Design the pinion that brings a servomotor's torque into the elbow reducer of a robot arm. The motor gives 2.86 N m, 8.9 at peak, at up to 4,500 rpm. From its mounting flange, the 80 mm spigot ends at 5 mm; the 16 mm shaft with a 5 mm key ends at 24 mm and has an M5 thread in its end. A lip seal for a 30 mm track sits between 7 and 14 mm, and the wall behind it has a 34 mm hole. Two wheels with 54 teeth, module 0.8 and 20°, turn on axes 28.8 mm to either side; their teeth run from 39 to 47.5 mm. The reducer is full of grease, which must not reach the motor. Build rate: 150 a year.

The centre distance fixes the tooth count: 2 × 28.8 / 0.8 − 54 = 18. Two wheels share the load, so at peak each mesh takes 8.9 N m / 7.2 mm / 2 = 618 N. Over 8 mm of face that bends a tooth with about 310 MPa, which calls for case-hardened 16MnCr5. The case is kept to 0.3 mm, as a tooth is only about 1.2 mm thick and needs a tough core.

The blank is turned and the teeth are hobbed. Behind them the neck is 12 mm, just under the 12.4 mm root, so a small hob, about 20 mm across, runs out before the hub. With its 5.5 mm bore the neck sees about 27 MPa of shear at peak.

The hub is 30 mm across, and its outside is the seal's track. This is plunge-ground after hardening, as the spiral of a turned surface can pump grease past the lip. Inside are the 16 mm bore and keyway, with a 22 mm relief at the end where the keyway tool runs out. A long M5 screw through the pinion's core pulls the gear onto the shaft. A copper sealing ring, 5 × 9 × 1 mm, goes under its head, as grease would otherwise creep along the screw and the keyway to the motor.

The part in CadQuery (millimetres):

```python
"""Elbow input gear."""

import math
import cadquery as cq

CLEARANCE = 5.5  # for the M5 end screw
KEY_WIDTH, KEY_DEPTH = 5, 3  # DIN 6885: width, depth in the shaft
SHAFT, REACH = 16, 24
MODULE, PINION = 0.8, 18
TEETH_FROM, TEETH_TO = 38, 47
HUB = 30
GEAR_HUB_FROM, GEAR_HUB_TO = 6, 28
LEAD = 0.3  # lead-in chamfer


def polar(r, angle):
    return r * math.cos(math.radians(angle)), r * math.sin(math.radians(angle))


def involute(workplane, module, teeth):
    """A spur gear's outline, 20 degrees, with a tooth on +x and a twentieth of the module as backlash."""
    pitch = module * teeth / 2
    base, root, tip = pitch * math.cos(math.radians(20)), pitch - 1.25 * module, pitch + module

    def roll(radius):
        a = math.acos(min(base / radius, 1))
        return math.tan(a) - a

    def flank(r, middle, side):
        return polar(r, middle + side * math.degrees((math.pi / 2 - 0.05) / teeth + roll(pitch) - roll(r)))

    for k in range(teeth):
        middle = 360 * k / teeth
        start = flank(root, middle, -1)
        workplane = workplane.lineTo(*start) if k else workplane.moveTo(*start)
        workplane = (
            workplane.lineTo(*flank(base, middle, -1))
            .threePointArc(flank(pitch, middle, -1), flank(tip, middle, -1))
            .lineTo(*flank(tip, middle, 1))
            .threePointArc(flank(pitch, middle, 1), flank(base, middle, 1))
            .lineTo(*flank(root, middle, 1))
        )
    return workplane.close()


keyway_top = SHAFT / 2 + KEY_WIDTH - KEY_DEPTH + 0.2
relief = math.ceil(2 * keyway_top + 1)

hub_r, bore_r = HUB / 2, SHAFT / 2
neck_r = MODULE * (PINION - 3) / 2
tip_r = MODULE * (PINION + 2) / 2

# half section of (radius, z)
blank = (
    cq.Workplane("XZ")
    .polyline([
        (hub_r - LEAD, GEAR_HUB_FROM),
        (hub_r, GEAR_HUB_FROM + LEAD),
        (hub_r, GEAR_HUB_TO - LEAD),
        (hub_r - LEAD, GEAR_HUB_TO),
        (neck_r, GEAR_HUB_TO),
        (neck_r, TEETH_FROM),
        (tip_r - LEAD, TEETH_FROM),
        (tip_r, TEETH_FROM + LEAD),
        (tip_r, TEETH_TO - LEAD),
        (tip_r - LEAD, TEETH_TO),
        (CLEARANCE / 2, TEETH_TO),
        (CLEARANCE / 2, REACH),
        (relief / 2, REACH),
        (relief / 2, REACH - 3),
        (bore_r + LEAD, REACH - 3),
        (bore_r, REACH - 3 - LEAD),
        (bore_r, GEAR_HUB_FROM + LEAD),
        (bore_r + LEAD, GEAR_HUB_FROM),
    ])
    .close()
    .revolve(360, (0, 0, 0), (0, 1, 0))
)

keyway = (
    cq.Workplane("XY", origin=(0, 0, GEAR_HUB_FROM))
    .center(keyway_top / 2, 0)
    .rect(keyway_top, KEY_WIDTH)
    .extrude(REACH - 1 - GEAR_HUB_FROM)
)

tooth_spaces = involute(
    cq.Workplane("XY", origin=(0, 0, TEETH_FROM)).circle(HUB), MODULE, PINION
).extrude(TEETH_TO - TEETH_FROM)

result = blank.cut(keyway).cut(tooth_spaces)
```
